- Carries the guide sleeve of a welding robot's torch hose beside the tool flange, and turns with the tool.
- Datum: flange axis, x toward the torch.
- Clamped between an adapter and a collision sensor, both 84 mm across, by the sensor's four M4 screws on a 74 mm circle at 45°.
- The adapter's 58 mm spigot stands 5.5 mm high and must still enter the sensor's recess, which is 3 mm deep, by 2 mm. A 4 mm pin at (37, 0) sets the sensor's angle and must not be disturbed.
- Sleeve: M4 threads at (42.4, −29.3) and (57.7, −24.4). Its axis passes 72 mm from the flange axis, and its farther end lies 92 mm from it. It is screwed to the plate's sensor side, is up to 48 mm across, and has its axis 5 mm from that seat toward the adapter, so it passes through the plate's level and the plate must end beside it.
- The hose may pull with 100 N.
- Spatter and heat from the arc; weight here costs payload.
- 400 a year.

The joint between adapter and sensor already has four screws, so the lightest answer is a flat plate caught in it, with one corner drawn out to the sleeve. The spigot allows 3.5 mm of thickness at most, and 2.5 mm at least, or it strikes the floor of the recess. I take 3.04 mm sheet, which lets it enter the sensor by 2.5 mm.

The sleeve's farther end lies 92 − 42 = 50 mm outside the clamped edge. A pull of 100 N there gives 5 N m. Even on the 30 mm of width left beside a sleeve screw, the sheet sees less than 110 MPa, which 5052-H32 carries at a third of the weight of steel.

The outline wraps the sensor at 43 mm radius and runs tangent to a straight edge beside the sleeve. The middle is cut to 58.3 mm, so the spigot centres the sensor and not this plate. The pin gets a loose 4.3 mm hole for the same reason. All holes come off the laser, with no bend and no thread. The plate is tumbled and anodised.

The model, in CadQuery:

```python
"""Hose arm."""

import math
import cadquery as cq

CLEAR = {3: 3.4, 4: 4.5, 5: 5.5, 6: 6.6, 8: 9, 12: 13.5, 16: 18}
THICK = 3.04


def ring(circle, count, first=0.0):
    return at_angles(circle, [first + 360 * k / count for k in range(count)])


def at_angles(circle, angles):
    return [(circle / 2 * math.cos(math.radians(a)), circle / 2 * math.sin(math.radians(a))) for a in angles]


def grid(xs, ys):
    return [(x, y) for x in xs for y in ys]


CENTRE = [(0, 0)]
ADAPTER_D = 84
SENSOR_SPOTS = ring(74, 4, 45)
SENSOR_DOWEL = [(37, 0)]
SENSOR_PILOT = 58
SLEEVE_AT = (33, -65, 112)
SLEEVE_ANGLE = 18
SLEEVE_D = 46
SLEEVE_SPOTS = grid((20, 36), [31])
SLEEVE_IN_WRIST = cq.Location(SLEEVE_AT, (0, 0, 1), SLEEVE_ANGLE)


def in_wrist(x, y):
    return (SLEEVE_IN_WRIST * cq.Location((x, y, 0))).toTuple()[0][:2]


def round_the(r, before, after):
    """Start, middle and end of the anticlockwise arc round the centre, tangent to lines from one point and to the next."""
    way = lambda p, side: math.atan2(p[1], p[0]) + side * math.acos(r / math.hypot(*p))
    start = way(before, 1)
    sweep = (way(after, -1) - start) % (2 * math.pi)
    return at_angles(2 * r, [math.degrees(start + k * sweep) for k in (0, 0.5, 1)])


SLEEVE_BOLTS = [in_wrist(x, y) for x, y in SLEEVE_SPOTS]
HOSE_ARM_EDGE = [in_wrist(x, SLEEVE_D / 2 + 2) for x in (-14, 44)]
ARC_START, ARC_MIDDLE, ARC_END = round_the(ADAPTER_D / 2 + 1, HOSE_ARM_EDGE[1], HOSE_ARM_EDGE[0])

result = (
    cq.Workplane("XY")
    .moveTo(*ARC_START)
    .threePointArc(ARC_MIDDLE, ARC_END)
    .lineTo(*HOSE_ARM_EDGE[0])
    .lineTo(*HOSE_ARM_EDGE[1])
    .close()
    .extrude(THICK)
    .edges("|Z")
    .edges(">X or <Y")
    .fillet(4)
    .faces(">Z")
    .workplane(origin=(0, 0, THICK))
    .pushPoints(SENSOR_SPOTS + SLEEVE_BOLTS)
    .hole(CLEAR[4])
    .pushPoints(CENTRE)
    .hole(SENSOR_PILOT + 0.3)
    .pushPoints(SENSOR_DOWEL)
    .hole(4.3)
)
```
